This is the upper half of a drone's nose. It keeps rain off the avionics and carries two antenna posts. Datum: the aircraft's centre in the arms' plane; y negative is forward, z up.

- It meets the lower shell's gasket at z 56, round the corners (±90, −507), (±177, −450), (±181, −380), (±199, −362), and back along the frame by (±157, −320). The gasket is 6 mm wide.
- Four pillars end at z 109, at (±82, −348) and (±72, −398), with M4 studs 7.5 long.
- The frame's front beam shows its face at y −319 out to x ±158, and from there its corner blocks run forward and outward at 45°. The screws on them reach z 60.6.
- A battery connector stands at y −275 to −318. Its foot is 176 wide, up to z 72, and its body 124 wide. The pack's plug comes down on it.
- The antenna posts have 50 mm spigots at (±211, −298), z 73.

Packs pass behind y −274 and within x ±181, through an opening whose corners are cut 20 mm at 45°, and a folded arm in front of y −549. Sun, rain; 500 a year, in white.

It is a large, light shell with no real load, in full sun. ASA keeps its colour outdoors, and at 500 a year a mould is justified for a shape with this many faces. I keep the wall at 2.5 mm and round the outer ridges by 3 mm.

Everything draws downward out of the rim. That includes the four bosses, which take M4 inserts over the pillars, so no screw shows on top. Their holes are 5.6 mm, since 5 mm is too tight for a usual M4 hot-set insert. The bosses' ends are 10 mm, which leaves 2.2 mm of plastic round the hole; 9 mm would leave only 1.7 mm.

At the back, a notch about 138 mm wide runs forward to y −336 and gives the pack's plug about 7 mm each side of the connector's body. The rim is relieved up to z 61.5 over the frame's screws and to z 75 over the connector's foot.

Those reliefs would let water in, so bulkheads inside, 1.6 mm thick at the rim, close the cover off from the frame and follow the gasket. Their draft thickens them to about 3 mm under the roof, more than the wall, so sink marks will show above them; a fine texture on the roof makes these less plain. Flat ears at z 73 reach out sideways to carry the antenna posts in 50.2 mm holes, 422 mm apart.

On two stretches the rim has to be led over the shell's wall. Between the gasket's corners (±181, −380) and (±199, −362) an ear's wall parallel to the gasket's line would stand 3.9 mm inside it, beside the shell's 2.5 mm wall and not over it, so nothing would squeeze the gasket there. An ear 3.9 mm larger all round would reach 0.4 mm into the packs' way at its back. So I turn only this wall, 3° outward: at the rim it runs from 0.3 mm outside the line to 1.0 mm inside, and squeezes a strip of gasket 1.5 mm wide or more. Along the corner blocks the shell's wall stands 0.8 to 3.3 mm off the blocks. Bulkheads as far off as at the front beam, 3.5 to 5.1 mm, would miss it by 0.2 mm. There they stand 2 mm nearer, at 1.5 to 3.1 mm, with their whole rim over the shell's wall.

The part in build123d (millimetres):

```python
"""Nose cover."""

import functools
import math
from build123d import *

def sin(degrees):
    return math.sin(math.radians(degrees))


def cos(degrees):
    return math.cos(math.radians(degrees))


BAY_L, BAY_W = 544, 363
ARM_SHIFT = (BAY_L - BAY_W) / 2
ARM_ANGLE = 45
DRAFT = 1
BAY_T = 2
RAIL_W = 45
RAIL_IN = BAY_W / 2 + BAY_T
RAIL_MID, RAIL_OUT = RAIL_IN + RAIL_W / 2, RAIL_IN + RAIL_W
BEAM_Y = RAIL_MID + ARM_SHIFT
BLOCK_W = 100
NOSE_WALL = 2.5
NOSE_RIM = 56
NOSE_BACK = -276
RIM = [(90, -507, NOSE_RIM), (177, -450, NOSE_RIM), (181, -380, NOSE_RIM), (199, -362, NOSE_RIM)]
BROW, CROWN, PEAK, FLANK = (88, -501, 95), (97, -400, 127), (101, -278, 152), (124, -280, 122)
SHOULDER = [(90, -501, 92), (174, -448, 71), (120, -360, 110), (172, -383, 79), (172, -280, 86)]
HORN_TOP, NOSE_EDGE_R = 146, 3
NOTCH_W, NOTCH_Y = 140, -336
EAR_AT, EAR_R, EAR_TOP, EAR_TAILS = (211, -298), 32, 73, (102, 64)
RELIEF_Z, RELIEF_GAP, CONNECTOR_RELIEF = 61.5, 0.8, (184, 75)
POST_SPIGOT = 50
GASKET_W = 6
GASKET_INSET = 0.5
BULKHEAD_T = 1.6
BULKHEAD_SHIFT = 2  # nearer the corner blocks than the front beam, to stand over the shell's wall
TRAY_TOP = -51
PILLARS = ((82, -348), (72, -398))
PILLAR_L = 160
BOSS_D, INSERT_D, INSERT_L = 10, 5.6, 8  # the boss at its end, and the hole for a hot-set M4 insert
BASE = (Align.CENTER, Align.CENTER, Align.MIN)
SIDES = (1, -1)
FAR = 400  # reach of the raw blocks and outlines that are cut down to the cover


def mirrored(half):
    """An outline from its half on the positive side of the first axis."""
    return [*half, *[(-a, b) for a, b in reversed(half)]]


def span(xs, ys, mode=Mode.ADD):
    with Locations((sum(xs) / 2, sum(ys) / 2)):
        Rectangle(abs(xs[1] - xs[0]), abs(ys[1] - ys[0]), mode=mode)


def bore(plane, d, depth, mode=Mode.SUBTRACT):
    with Locations(plane):
        Cylinder(d / 2, depth, align=BASE, mode=mode)


def turned(profile, axis=Axis.X):
    """A solid of revolution from (along, radius) points, closed on its axis."""
    points = [(profile[0][0], 0), *profile, (profile[-1][0], 0)]
    with BuildPart() as solid:
        with BuildSketch(Plane.XY if axis == Axis.X else Plane.ZX):
            Polygon(*points, align=None)
        revolve(axis=axis)
    return solid.part


def opposite(point):
    return -point[0], point[1], point[2]


def level(z):
    return (0, 0, z), (1, 0, z), (0, 1, z)


def across(y, z, lean):
    """A facet square to y through (y, z), which leans toward +y as it rises."""
    return (0, y, z), (1, y, z), (0, y + sin(lean), z + cos(lean))


def faceted(facets, inside, inset=0, both=True):
    """The convex body round the point inside whose facets pass through three points each, on both sides of x = 0."""
    with BuildPart() as body:
        with Locations(inside):
            Box(2 * FAR, 2 * FAR, 2 * FAR)
        for facet in facets:
            a, b, c = map(Vector, facet)
            normal = (b - a).cross(c - a).normalized()
            normal *= -math.copysign(1, normal.dot(Vector(inside) - a))
            for s in SIDES if both and abs(normal.X) > 1e-6 else (1,):
                point, way = Vector(s * a.X, a.Y, a.Z), Vector(s * normal.X, normal.Y, normal.Z)
                split(bisect_by=Plane(point - way * inset, z_dir=way), keep=Keep.BOTTOM)
    return body.part


def ridges(body, wanted):
    """The wanted edges of a faceted body at which its facets break outward."""
    def breaks(edge):
        a, b = [face for face in body.faces() if any(edge.is_same(e) for e in face.edges())]
        across_edge = edge.center() + (a.normal_at() - b.normal_at()).normalized()
        return a.normal_at().get_angle(b.normal_at()) > 1 and not body.is_inside(across_edge)

    return body.edges().filter_by(wanted).filter_by(breaks)


def frame_front(gap=RELIEF_GAP, side_gap=RELIEF_GAP):
    """The outline that the front beam and its corner blocks show to the nose, with room to spare."""
    y = -RAIL_OUT - ARM_SHIFT - gap
    x = -y - ARM_SHIFT - (BLOCK_W / 2 + side_gap) / cos(ARM_ANGLE)
    return mirrored([(x, y), (x + 110, y - 110), (x + 110, y + 110)])


@functools.cache
def cover_body(inset):
    """The outside of the cover, or with the wall as inset the room inside; both run on below the rim."""
    hull = [
        (BROW, opposite(BROW), CROWN),
        (CROWN, opposite(CROWN), PEAK),
        (RIM[0], opposite(RIM[0]), BROW),
        (RIM[0], RIM[1], BROW),
        across(NOSE_BACK, NOSE_RIM, -DRAFT),
        level(NOSE_RIM - 10),
        level(HORN_TOP),
    ]
    spine = [(BROW, PEAK, FLANK)]
    shoulders = [SHOULDER[:3], SHOULDER[2:], (RIM[1], RIM[2], SHOULDER[3])]
    notch = [across(NOTCH_Y, NOSE_RIM, -DRAFT), ((NOTCH_W / 2 - 2, 0, NOSE_RIM), (NOTCH_W / 2 - 2, 1, NOSE_RIM), (NOTCH_W / 2, 0, PEAK[2])), level(NOSE_RIM + NOSE_WALL)]
    with BuildPart() as ear:
        with BuildSketch(Plane.XY.offset(EAR_TOP - inset)):
            with BuildLine():
                arc = CenterArc(EAR_AT, EAR_R - inset, -42, 147)  # from here the front flank runs out over the shell's wall
                Polyline(arc @ 1, arc @ 1 + (arc % 1) * EAR_TAILS[1], arc @ 0 - (arc % 0) * EAR_TAILS[0], arc @ 0)
            make_face()
        extrude(amount=NOSE_RIM - 10 - EAR_TOP + inset, taper=-3 * DRAFT)
        fillet(ear.edges().group_by(Axis.Z)[-1].sort_by(Axis.X)[1:], NOSE_EDGE_R - inset / 2)
        mirror(about=Plane.YZ)
    with BuildPart() as body:
        add(faceted(hull + spine, (0, -380, 70), inset))
        add(faceted(hull + shoulders, (0, -380, 70), inset))
        if not inset:
            fillet(ridges(body.part, lambda e: e.center().Z > NOSE_RIM - 9), NOSE_EDGE_R)
        add(ear.part)
        add(faceted(notch, (0, -300, 100), -inset), mode=Mode.SUBTRACT)
    return body.part


def cover_reliefs():
    """What the cover's rim leaves free for the frame, its screws and the connector's foot."""
    with BuildPart() as reliefs:
        with BuildSketch(Plane.XY.offset(NOSE_RIM - 2)):
            Polygon(*frame_front(), align=None)
        extrude(amount=RELIEF_Z - NOSE_RIM + 2, taper=3 * DRAFT)
        with BuildSketch(Plane.XY.offset(NOSE_RIM - 2)):
            with Locations((0, -BEAM_Y + 10)):
                Rectangle(CONNECTOR_RELIEF[0], RAIL_W + 24)
        extrude(amount=CONNECTOR_RELIEF[1] - NOSE_RIM + 2, taper=3 * DRAFT)
    return reliefs.part


PILLAR_PLACES = [(s * x, y) for x, y in PILLARS for s in SIDES]
PILLAR_TOP = TRAY_TOP + PILLAR_L

with BuildPart() as bulkhead:
    with BuildSketch(Plane.XY.offset(NOSE_RIM - 1)):
        middle = GASKET_INSET + RELIEF_GAP + GASKET_W / 2
        for off, mode in ((BULKHEAD_T / 2, Mode.ADD), (-BULKHEAD_T / 2, Mode.SUBTRACT)):
            Polygon(*frame_front(middle + off, middle + off - BULKHEAD_SHIFT), align=None, mode=mode)
        span((-FAR, FAR), (-BEAM_Y, 0), Mode.SUBTRACT)
        span((-EAR_AT[0] - 5, EAR_AT[0] + 5), (-FAR, 0), Mode.INTERSECT)
    extrude(amount=HORN_TOP - NOSE_RIM, dir=(0, 0, 1), taper=-0.5)
with BuildPart() as room:
    add(cover_body(NOSE_WALL))
    add(bulkhead.part, mode=Mode.SUBTRACT)
    with Locations(*[(x, y, PILLAR_TOP) for x, y in PILLAR_PLACES]):
        add(turned([(0, BOSS_D / 2), (50, BOSS_D / 2 + 0.7)], Axis.Z), mode=Mode.SUBTRACT)
with BuildPart() as holes:
    with Locations(*[(x, y, PILLAR_TOP) for x, y in PILLAR_PLACES]):
        add(turned([(0, INSERT_D / 2), (INSERT_L + 1, INSERT_D / 2), (50, INSERT_D / 2 - 0.6)], Axis.Z))
    add(cover_body(NOSE_WALL), mode=Mode.INTERSECT)
with BuildPart() as cover:
    add(cover_body(0))
    split(bisect_by=Plane.XY.offset(NOSE_RIM))
    add(room.part, mode=Mode.SUBTRACT)
    add(holes.part, mode=Mode.SUBTRACT)
    add(cover_reliefs(), mode=Mode.SUBTRACT)
    for s in SIDES:
        bore(Plane((s * EAR_AT[0], EAR_AT[1], EAR_TOP - NOSE_WALL)), POST_SPIGOT + 0.2, NOSE_WALL)

result = cover.part
```
